Live cross bars in a 415 V distribution board must be shut in so that no 12 mm finger reaches them when the board's door is open, by covers butted at 108 mm pitch. Heights are from the mounting tray: the base below is 130 mm wide with its rim at 32.5 mm and seats for 3.5 mm tapping screws at 23 mm, 56 mm each side of centre; six bars, 12 mm wide at 18 mm pitch and centred on the module, have their tops at 32.5 mm and leave both sides as 5 mm pins, and a loose insulating sheet 102 mm wide, with its top at 24 mm, must be held down. Breakers begin 69.5 mm each side of centre; where none is fitted, an insulating cap covers the pin and a filler shuts the inner cover's window. This steel inner cover, whose back is at 52.8 mm, needs support there against a 50 N push; the room is at up to 35 °C, and 15,000 are needed a year.

The cover has to insulate, separate the bars and prop the steel panel in front, so I mould it in PBT-GF30 V0, which is stiff and flame-retardant.

A 2.5 mm roof lies 1.5 mm above the bars. Along each side a lip comes down to 0.2 mm above the pins.

Five ribs, 1.8 mm thick at the root, hang in the 6 mm gaps between bars, with about 2 mm free on each side. They reach down to 24 mm, where they also hold the insulating sheet. A thinner rib at each end does the same.

On top, a fence along each side rises 15.5 mm and stops 0.8 mm behind the steel panel, which rests on it when pushed. Beside a fitted breaker it leaves only 4.5 mm, too little for a finger to reach the pins' roots. At an empty way the fence is not enough: the pin's cap and the window's filler must be in place. Two screw tubes stand on the base's seats, so tightening the screws does not bend the roof.

The part in FreeCAD (millimetres):

```python
"""Busbar cover."""

import math

import FreeCAD as App
import Part
from FreeCAD import Vector

WALL = 2.5
CLEAR = 4
BOSS_D = 8
ESC_T = 1.2
ESC_Y = 36
RAIL_Y = ESC_Y + ESC_T
PAN_Y = 118
TRAY_H = 28
PITCH = 18
WAYS = 6
MODULE_L = WAYS * PITCH
BUS_W = 130
TRAY_Y = PAN_Y - TRAY_H
BAR_T = 5
BAR_SEAT = 18
BAR_TOP = BAR_SEAT + BAR_T
BRANCH_T = 1.5
DIP = 8
TOOTH_H = BAR_TOP + DIP
BASE_TOP, FENCE_TOP = TOOTH_H + BRANCH_T, TRAY_Y - RAIL_Y - 0.8
PLATE_T = 1
COVER_TOP = 36.5
BOSS_X = 56
SIDES = (-1, 1)


def drafted(width, length, z0, z1, at=(0, 0), draft=1):
    """A block that narrows from z0 to z1."""
    height = abs(z1 - z0)
    inset = height * math.tan(math.radians(draft))
    x, y = width / 2, length / 2
    # a wedge narrows along its own y, which is then turned up or down
    block = Part.makeWedge(-x, 0, -y, -y + inset, -x + inset, x, height, y, y - inset, x - inset)
    turn = App.Rotation(Vector(1, 0, 0), 90 if z1 > z0 else -90)
    block.Placement = App.Placement(Vector(at[0], at[1], z0), turn)
    return block


ceiling, inside = COVER_TOP - WALL, BUS_W - 2 * WALL - 0.6
length = MODULE_L - 0.2
plate = Part.makeBox(BUS_W, length, WALL, Vector(-BUS_W / 2, -length / 2, ceiling))
parts = []
for s in SIDES:  # a lip over the pins, and a fence that backs the steel inner cover and keeps fingers off their roots
    for root, tip in ((ceiling, BASE_TOP + 0.2), (COVER_TOP, FENCE_TOP)):
        parts.append(drafted(WALL, length, root, tip, at=(s * (BUS_W - WALL) / 2, 0)))
for i in range(WAYS - 1):  # barriers between the cross bars; they hold the insulating sheet down
    y = (i - (WAYS - 2) / 2) * PITCH
    parts.append(drafted(inside, 1.8, ceiling, BAR_TOP + PLATE_T, at=(0, y)))
for s in SIDES:
    parts.append(drafted(inside, 1.6, ceiling, BAR_TOP + PLATE_T, at=(0, s * (MODULE_L / 2 - 0.9))))
for x in (-BOSS_X, BOSS_X):
    parts.append(Part.makeCone(BOSS_D / 2, BOSS_D / 2 + 0.2, ceiling - BAR_TOP, Vector(x, 0, BAR_TOP)))
cover = plate.multiFuse(parts).removeSplitter()

for x in (-BOSS_X, BOSS_X):
    cover = cover.cut(Part.makeCone(CLEAR / 2 + 0.15, CLEAR / 2, ceiling - BAR_TOP, Vector(x, 0, BAR_TOP)))
    cover = cover.cut(Part.makeCylinder(CLEAR / 2, WALL, Vector(x, 0, ceiling)))

result = cover.removeSplitter()
Part.show(result)
```
